This part closes the base of a bench furnace and carries everything above it. x runs from the middle, y backward from the case's front.

- Outline, shared with the base: 625 mm wide, y = -65 to 580, front corners cut off by 22 mm.
- Base: 25 mm lips along both sides. M6 screws at x = ±298, y = 50, 260 and 470 also hold the case (400 N).
- Chamber: 590 N on four spacers at x = ±260, y = 70 and 345, with M8 bolts from below.
- Door: 180 N on a pivot at x = 297, y = -40.
- Channels 40 mm wide stiffen the underside at y = 70, 345 and 511.
- Two fans hang below at x = ±140, y = 428: 115 mm duct, M4 screws from below on a 105 mm square.
- Bare bars, 25 x 3 mm, with 64 V and 140 A at 50 Hz, rise at x = ±50, y = 548, through an insulating plate with M4 screws at x = ±87.
- Leads pass through grommets in 16 mm holes at x = 220, y = 548 and x = -150, y = 559, and in a 10 mm hole at x = -107, y = 553. The fans' leads are tied to the underside at x = -55, y = 456.
- 60 a year.

Everything here stands on one plane, so the part is a flat plate: 3 mm S235, cut by laser in one pass with all its holes, and never folded.

The heavy loads come down near the edges. A spacer is 27.5 mm inside the base's lip. If the chamber rocks on two spacers, each takes 295 N, and a 40 mm strip of plate less its 9 mm hole sees 295 x 27.5 / 46.5 = 174 MPa. S235 yields at 235 MPa, and the channel below helps. The door's pivot stands over the front end of the lip.

The fan openings are 115 mm, the same as the ducts, so no edge stands in the air. Their screws come from below, so the press-in nuts sit on the upper face.

Each bar passes a 49 x 28 mm opening, which keeps the steel 12 mm from live copper. Two separate openings would each close a ring of steel round a single bar, whose alternating 140 A would magnetise it and waste a few watts there as heat. So a slot 3 mm wide and 51 mm long joins the two openings along y = 548, and the steel surrounds both bars together, whose currents are opposite. The insulating plate covers it. Three more holes take grommets. Channels and hinge plate are welded on before powder coating, with threads and the pivot's pin masked: a coat would fill the pin's 0.12 mm of play.

The part in CadQuery (millimetres):

```python
"""Deck."""

import cadquery as cq

WIDTH, DEPTH, FRONT, CHAMFER = 625, 580, 65, 22
HALF = WIDTH / 2
T, TB, DECK_T = 1.5, 2, 3  # sheet of case and door, of the base, and of its deck
CLEAR = {3: 3.4, 4: 4.5, 5: 5.5, 6: 6.6, 8: 9}  # ISO 273 medium
CLINCH = {4: (5.4, 7.9, 2), 6: (8.7, 11, 4)}  # shank, body, height
DECK_BOLTS = [(s * 298, y) for s in (-1, 1) for y in (50, 260, 470)]
CHANNEL_YS = (70, 345, 511)
FAN_X, FAN_Y = 140, sum(CHANNEL_YS[1:]) / 2
FAN_ATS = [(s * FAN_X, FAN_Y) for s in (-1, 1)]
DECK_TIE = (-55, FAN_Y + 28)  # bridge for the fans' leads
DECK_GROMMETS, LIMIT_GROMMET = ((220, 548), (-150, 559)), (-107, 553)  # for bond, thermostats and limit lead, out of the way of the shell's spacers
DECK_GROMMET_D, GROMMET_D = 16, 10
BAR_X = 50
BAR_W = 25
BAR_T = 3
BUSHING_SCREW_X = 87
BAR_SLOT_W = 3  # joins the bars' openings, so that no ring of steel closes round a single bar
TIE_SLOT, TIE_SLOT_PITCH = (3, 6), 10
CH_L = 305
CH_Y = 110
BOARD = 50
SPACER_X = 260
SPACERS = [(s * SPACER_X, y) for s in (-1, 1) for y in CHANNEL_YS[:2]]
CH_BACK = CH_Y + CH_L
LINING_BACK = CH_BACK + 2 * BOARD
INSULATOR_H = 30
RISER_Y = LINING_BACK + T + INSULATOR_H
BUSHING_SCREWS = [(s * BUSHING_SCREW_X, RISER_Y + BAR_T / 2) for s in (-1, 1)]
FAN_P = 105  # pitch of the four screw holes
FAN_BORE = 115  # air duct's inner diameter
SIDES = (-1, 1)


def oblong(w, h, r, at):
    return cq.Workplane("XY").pushPoints(at).rect(w, h).extrude(-DECK_T).edges("|Z").fillet(r)


def nose(back):
    """The corners of the chamfered front, from the left side round to the right."""
    x, y, c = HALF, -FRONT, CHAMFER
    return [(-x, back), (-x, y + c), (c - x, y), (x - c, y), (x, y + c), (x, back)]


def corners(x, y, about=(0, 0)):
    return [(about[0] + s * x, about[1] + k * y) for s in SIDES for k in SIDES]


def tie_slots(point):
    """A cable tie passes the pair, round a bundle that runs along y."""
    x, y = point
    return oblong(*TIE_SLOT, 1, [(x + s * TIE_SLOT_PITCH / 2, y) for s in SIDES])


deck = (
    cq.Workplane("XY")
    .polyline(nose(DEPTH))
    .close()
    .extrude(-DECK_T)
    .edges("|Z and (not >Y)")
    .fillet(2 * TB)
)

deck = (
    deck.pushPoints(DECK_BOLTS).hole(CLEAR[6])
    .pushPoints(SPACERS).hole(CLEAR[8])
    .pushPoints(FAN_ATS).hole(FAN_BORE)
    .pushPoints([p for at in FAN_ATS for p in corners(FAN_P / 2, FAN_P / 2, at)]).hole(CLINCH[4][0])
    .cut(oblong(BAR_W + 24, 28, 6, [(s * BAR_X, RISER_Y + BAR_T / 2) for s in SIDES]))
    .cut(oblong(2 * BAR_X, BAR_SLOT_W, 1, [(0, RISER_Y + BAR_T / 2)]))  # its ends lie within the openings
    .cut(tie_slots(DECK_TIE))
    .pushPoints(BUSHING_SCREWS).hole(CLINCH[4][0])
    .pushPoints(DECK_GROMMETS).hole(DECK_GROMMET_D)
    .pushPoints([LIMIT_GROMMET]).hole(GROMMET_D)
)

result = deck
```
